- Shows a robot's state, all round, just above its tool. Behind it lies a strip of eight coloured lamps, 1.4 W in all, whose faces reach 74.6 mm in diameter.
- It sits on a shoulder of the tool housing, 78 mm outside, and is centred there by a boss 74.8 mm across and 0.7 mm high.
- The part above is flat and 80 mm across. Its face is 4 mm over the shoulder, and screws pull it down metal to metal elsewhere.
- A 75 × 1 mm O-ring must seal against that face. The shoulder side must be tight too.
- Splash and dust to IP54. Students may knock it against trays.
- The single lamps should blend into a band of light.
- Yearly need: 1,500.

It needs a material that passes light, scatters it and takes knocks, so I choose opal polycarbonate. At this number it is injection moulded, gated at the upper edge.

The bore is 75 mm, which clears the lamps and centres on the boss. Glue holds the ring to the shoulder and seals that side. The outside grows from 78 mm at the shoulder to 79.6 mm near the top, and so leads the eye from the tool housing to the wider part above.

The ring must not carry the clamping force, or it would crack. It therefore ends 0.2 mm short of the face above. A rebate along its inner upper edge leaves 0.8 mm for the 1 mm O-ring, which is squeezed by a fifth. The rebate's floor is 1.2 mm wide and open on the inside, so the cord has room to spread.

The wall is 1.5 mm at the bottom and 2.2 mm under the rebate, thin enough to let the light through. Beside the O-ring a lip 1 mm thick remains.

Eight lamps can't blend into a band here. They stand 29 mm apart, but only about 2.3 mm behind the ring's outer face, so each would show as a bright spot. I therefore ask the lamp strip's designer for 96 small coloured lamps on a strip still 3 mm wide, with their faces still at 74.6 mm and 1.4 W in all. They stand π × 74.6 / 96 = 2.4 mm apart, about as far as they lie behind the outer face, so their light overlaps there and the opal wall blends it into a band. The ring's bore clears them as it is.

The part in FreeCAD (millimetres):

```python
"""Light ring. Bonded to the tool housing's shoulder, at z = -4; an O-ring in its rebate seals it to the face of the part above, at z = 0."""

import FreeCAD as App
import Part
from FreeCAD import Vector

SMALL_R = 40
LIGHT_H = 4
LIGHT_BORE = 75
LIGHT_CORD, LIGHT_REBATE, LIGHT_PLAY = 1, 0.8, 0.2  # the O-ring on the light ring
TOOL_D = 78


def make_round(profile):
    """A piece that is nothing but its half section."""
    points = [Vector(r, 0, z) for r, z in profile]
    half = Part.Face(Part.makePolygon(points + points[:1]))
    return half.revolve(Vector(0, 0, 0), Vector(0, 0, 1), 360)


bore, r, rebate = LIGHT_BORE / 2, SMALL_R - 0.2, LIGHT_BORE / 2 + 1.3 * LIGHT_CORD

result = make_round([(bore, -LIGHT_H), (TOOL_D / 2, -LIGHT_H), (r, -1), (r, -LIGHT_PLAY), (rebate, -LIGHT_PLAY), (rebate, -LIGHT_REBATE), (bore + 0.1, -LIGHT_REBATE)])
Part.show(result)
```
